The front wheel of a model's rubber track turns in a yoke that slides 2 mm each way to keep the track tight, and the wheel's 4 mm axle runs on through a slot 4.25 mm high in a steel side plate. Measured from that plate's face, the yoke begins 7.2 mm away, and this part sits on the axle between the two, keeping the yoke from drifting toward the plate under side loads of up to 17 N when the machine turns. It works in dry sand inside the track loop, where a screw's head on the plate leaves 6.3 mm of radius round the axle when the yoke is at the rear end of its travel, and 400 are needed a year.

Only a spacer is needed, so it is a plain tube, turned and parted off from aluminium bar. It is 7.0 mm long, which leaves 0.2 mm of play in the 7.2 mm gap; a tight fit would stop the yoke from sliding.

The 4.1 mm bore slips over the axle. The outside has to be larger than the slot, or the tube would enter it. At 5.6 mm it overlaps the slot's edges by nearly 0.7 mm above and below, about 3.4 mm² in all, so 17 N presses with 5 MPa. Aluminium takes that easily, and the sliding is short and rare. The wall is 0.75 mm.

The part in OpenSCAD (millimetres):

```openscad
// Idler sleeve.

$fn = 96;

HULL_IN = 33;
HULL_T = 2;
HULL_OUT = HULL_IN + HULL_T;
TRACK_Y = 57;
INNER_PLATE_T = 3;
WHEEL_PLAY = 0.2;
FRAME_Y = HULL_OUT + INNER_PLATE_T;
YOKE_HALF = 11.8;
inside = 4.1;
outside = 5.6;
length = TRACK_Y - YOKE_HALF - FRAME_Y - WHEEL_PLAY;
eps = 0.01;

difference() {
    cylinder(d = outside, h = length);
    translate([0, 0, -eps])
        cylinder(d = inside, h = length + 2 * eps);
}
```
